A gearmotor on a cart's deck slides along slots to tension its chain. One fitter should be able to loosen, move and tighten it from above, with nobody under the cart.
- Four M12 x 65 bolts come down through the gearmotor's feet, their washers, a base plate and the deck, 48 mm in all. They stand in two rows 100 apart, with 250 between the bolts of a row.
- The slots are 13.5 wide and run along the rows. The bolts travel 22 in them.
- Under the deck, each row has 20 mm free to either side of the bolts, and 23 beyond the front bolt at the end of its travel.
- Each bolt is drawn up to about 25 kN.
- Indoors, but open to splashes from the floor.
- Two per cart, 40 a year.

Loose nuts would need a second spanner from below. A bar with both threads of a row can't turn, because each bolt holds it for the other, and it travels along with the gearmotor.

I use 30 x 15 flat bar in S235, sawn to 290 mm, with two M12 threads 250 apart. The bolts reach 17 mm below the deck, so they fill the whole 15 mm of thread, 1.25 times their diameter.

A width of 30 leaves 8 mm of bearing on each side of the 13.5 mm slot and keeps 5 mm clear of whatever runs alongside. The bar extends 20 mm past each bolt, inside the 23 allowed in front.

It is zinc plated, since it must still slide and unscrew after years under the deck.

The part in CadQuery (millimetres):

```python
"""Nut bar."""

import cadquery as cq

REDUCER_BOLTS = (250, 100)
NUT_BAR_L, NUT_BAR_W, NUT_BAR_T = 290, 30, 15  # under the deck: the chain is tensioned from above, with one spanner


def both(size):
    return -size / 2, size / 2


NUT_BAR_HOLES = [(x, 0) for x in both(REDUCER_BOLTS[0])]
NUT_BAR_HOLE_D = 12  # M12

result = (
    cq.Workplane("XY")
    .rect(NUT_BAR_L, NUT_BAR_W)
    .pushPoints(NUT_BAR_HOLES)
    .circle(NUT_BAR_HOLE_D / 2)
    .extrude(NUT_BAR_T)
)
```
